We need the consumable source of a cadmium film, for a 2 inch magnetron gun. Take the gun's flat copper seat as datum, z = 0. The piece lies on it and passes all its heat and current through it. The gun is built for a diameter of 50.8 mm and a front face at z = 3.18 mm. The seat's bore is 51.0 mm at its tightest and 51.8 mm at its loosest. A centred clamp ring, with a bore of 44.8 to 48.8 mm, presses on the front.

Expect 94 W of heat over the front, and 20 to 100 °C. It works in argon after pump-down to 1 × 10⁻⁶ mbar, so trapped gas and foreign matter are unwelcome; other metals may total 0.02%. Nothing else loads it. We make 200 a year on a lathe that can grip only by the rim.

Whatever the front is made of ends up in the film, so the piece is bare cadmium, 99.99% pure, and solid throughout.

It is a plain disc, 50.8 by 3.18 mm. Warming by 80 K widens it by 50.8 × 30.8 × 10⁻⁶ × 80 = 0.13 mm. With the diameter held within 0.05 mm, the largest disc has 0.15 mm of play in the tightest seat and does not jam.

The back is flat and plain, for good contact with the seat. There are no holes or recesses to hold gas.

Both edges have a 0.1 mm, 45 degree break, which keeps burrs off the seat and from under the clamp ring. It is small because a 48.8 mm ring overlaps a centred disc by only 1 mm.

Turning from a rolled round suits 200 a year and needs no die. The round starts thicker than the disc, so that a collet can grip the surplus while the back and the whole rim are cut in one holding. The surplus is then turned away with the disc held by its rim, so the model has only the finished disc.

Cadmium dust and fume are poisonous and can cause cancer, and no coat covers this disc. So the lathe has extraction at the tool and takes cuts that stay cool, with no dry sanding. Swarf and spent discs go out as toxic waste. Whoever handles a disc or cleans the film's dust from the chamber wears gloves, and for the dust a fitted dust mask rated for cadmium too. Each disc goes out in a sealed bag, with a label that names the danger and these precautions.

CAD program (FreeCAD, mm):

```python
"""Target disc."""

import FreeCAD as App
import Part
from FreeCAD import Vector

DIAMETER = 50.8  # mate: target 50.8 x 3.18, for the seat and clamp ring of a 2 inch magnetron gun
THICKNESS = 3.18
FRONT_BREAK = 0.1  # 45 degree edge break round the sputter face
BACK_BREAK = 0.1  # keeps burrs off the cooled seat

# Bare cadmium, poisonous as dust or fume: cut it cool, with extraction, and never sand it dry

# The back face, on z = 0, is plain and flat to pass heat and current to the gun
radius = DIAMETER / 2
profile = Part.makePolygon([
    Vector(0, 0, 0),
    Vector(radius - BACK_BREAK, 0, 0),
    Vector(radius, 0, BACK_BREAK),
    Vector(radius, 0, THICKNESS - FRONT_BREAK),
    Vector(radius - FRONT_BREAK, 0, THICKNESS),
    Vector(0, 0, THICKNESS),
    Vector(0, 0, 0),
])
disc = Part.Face(profile).revolve(Vector(0, 0, 0), Vector(0, 0, 1), 360)

result = disc
Part.show(result)
```
